Please design the short end board of a wooden bottle box. Two go into each box, so 100,000 a year.

The datum is the middle of the lower edge. The box is 102 mm wide outside, and the long front and back boards are glued to this one at right angles; they will take the same thickness and end cut. A bottom panel is glued underneath, and the lid closes on the upper edge at 72 mm.

A ribbon that stops the lid is nailed to the inner face, 20 mm toward the front and 65.5 mm up. The nail is 1.2 mm thick and goes 6 mm into the wood. The ribbon pulls with up to 24 N along the face, rearward and upward at about 42 degrees.

The contents and the nail heads leave room for 7.5 mm of thickness. The nail must not show outside, nor may end grain at the corners. Indoor use, bare wood.

The nail decides the thickness: 6 mm of it is in the wood, so a 7 mm board keeps 1 mm over the point and stays inside the 7.5 mm allowed.

Pine takes so thin a nail without a pilot, and the board has no holes at all. The nail sits 6.5 mm below the rim, more than five of its own diameters. The ribbon loads it sideways, not outward, about 1 mm off the wood. The mean pressure is 24 / (1.2 x 6) = 3.3 MPa, but a nail pulled at one end tilts, and at the face it presses with 3.3 x (4 + 6 x 1 / 6) = 17 MPa. Pine bears about 27 MPa under so thin a nail, so it holds.

Each end is sawn at 45 degrees from planed strip. That hides the end grain and gives the glue a longer face than a square cut. The grain runs along the 102 mm, so the box keeps its width as humidity changes, and the board swells in height together with its neighbours.

The part in CadQuery (millimetres):

```python
"""End wall."""

import cadquery as cq

WIDTH = 102
RIM = 75  # height of the joint between body and lid
WALL = 7
PANEL = 3
WALL_H = RIM - PANEL
END_WALL = WIDTH, WALL_H


def mitred_board(length, height):
    """Grain along x, outer face on y = 0."""
    return (
        cq.Workplane("XY")
        .polyline([
            (-length / 2, 0),
            (length / 2, 0),
            (length / 2 - WALL, WALL),
            (-length / 2 + WALL, WALL),
        ])
        .close()
        .extrude(height)
    )


result = mitred_board(*END_WALL)
```
